- A reel of solder wire turns on this part as the feeder pulls; the part itself stands still.
- Reel: 55 mm wide, bore 19 mm, 520 g when full. It must turn freely, without wobbling.
- One end is held in a post 10 mm thick with an M6 thread. The post's face is the datum.
- At the free end a knurled M6 nut, with a flange 24 mm across, keeps the reel on. Operators take it off by hand to change reels.
- However tight the nut is, it must not brake the reel.
- Bench machine, indoors; 300 a year.

The nut must tighten against something other than the reel. The body is therefore 55.5 mm long, 0.5 mm more than the reel is wide, and the nut stops on its end. Its flange overlaps the 19 mm bore and holds the reel in place.

A diameter of 18.6 mm gives 0.4 mm of play in the bore: free to turn, with little wobble.

One M6 stud, 10 mm long, fills the post's thread and is secured with thread locker, so that loosening the nut does not unscrew the spindle. The other is 12 mm long for the nut. Both have a relief so that the shoulders seat. The full reel's 5.1 N acts 28 mm from the post. Even if the 4.5 mm relief took all the bending, it would see only 16 MPa.

Aluminium 6061 is strong enough. The spindle is turned from solid bar, which needs no boring, then anodised.

The model, in OpenSCAD:

```openscad
// Reel spindle.

$fn = 96;

PITCH = [[3, 0.5], [4, 0.7], [5, 0.8], [6, 1], [8, 1.25], [28, 1]];
FEED_T = 10;
REEL_W = 55;
SPINDLE_D = 18.6;

function reverse(list) = [for (i = [len(list) - 1 : -1 : 0]) list[i]];

// Outline of a thread with relief and chamfer, from its shoulder at z to its tip.
function stud(m, z, length) =
    let (way = sign(length), root = m - 1.5 * lookup(m, PITCH))
    [
        [root, z],
        [root, z + 2 * way],
        [m, z + 2 * way],
        [m, z + length - 0.6 * way],
        [m - 1.2, z + length],
        [0, z + length]
    ];

// Revolves an outline of [diameter, z] about the z axis.
module turned(outline) {
    rotate_extrude()
        polygon([for (p = outline) [p[0] / 2, p[1]]]);
}

module spindle() {
    turned(concat(
        reverse(stud(6, 0, -FEED_T)),
        [[SPINDLE_D, 0], [SPINDLE_D, REEL_W + 0.5]],
        stud(6, REEL_W + 0.5, 12)
    ));
}

spindle();
```
